Three small cameras look out of a drone's plastic nose, each through a domed window. This part holds one window in front of its lens. Depths run inward from the part's front plane, in mm.

- Nose: a round socket 23.6 across, with a shoulder at 11. The part is bonded in.
- Window: 15 across and 1.5 thick at its edge, which has a flat rim 1.5 wide. The dome rises 1 outward. It is bonded in from the front.
- Lens: 10 across, its front at 4.5. It must not touch glass or metal.
- View: at least 110° across, seen from the centre of the lens.
- Outdoors in dry weather; the rim takes knocks.

Number needed: 600 a year.

The window needs a round, accurate seat and a rim that survives knocks. Turned 6061-T6, anodised, gives both, and every feature lies on one axis.

The outside is 23, which leaves 0.3 all round for glue, and the length of 11 reaches the socket's shoulder. The window drops into a 15.1 seat, 1.5 deep, onto a ledge 1.5 wide that matches its flat rim. Behind the ledge the bore is 12, so the lens has 1 of air all round. The glass ends at 3, in front of the lens at 4.5.

In front of the seat, a cone opens to 18.5 over 1.5. Its edge sets the view: atan(9.25/4.5) = 64° to each side, or 128° across. The outside has a long bevel in front, 1 across and 5 along.

The part in CadQuery (millimetres):

```python
"""Port bezel."""

import cadquery as cq

PORT_BEZEL = (23, 11, 18.5, 1.5, 15, (1, 5))
BEZEL_LEDGE = 1.5
GLASS_T = 1.5
GLASS_PLAY = 0.1
EDGE = 0.3


def half_section(points):
    """The outline (radius, height) of a turned piece."""
    return cq.Workplane("XZ").polyline(points).close()


def bezel(d, length, mouth, cone, glass, bevel):
    seat, bore = (glass + GLASS_PLAY) / 2, glass / 2 - BEZEL_LEDGE
    return half_section([(mouth / 2, 0), (d / 2 - bevel[0], 0), (d / 2, bevel[1]), (d / 2, length - EDGE), (d / 2 - EDGE, length),
                         (bore, length), (bore, cone + GLASS_T), (seat, cone + GLASS_T), (seat, cone)]).revolve(360, (0, 0), (0, 1))


result = bezel(*PORT_BEZEL)
```
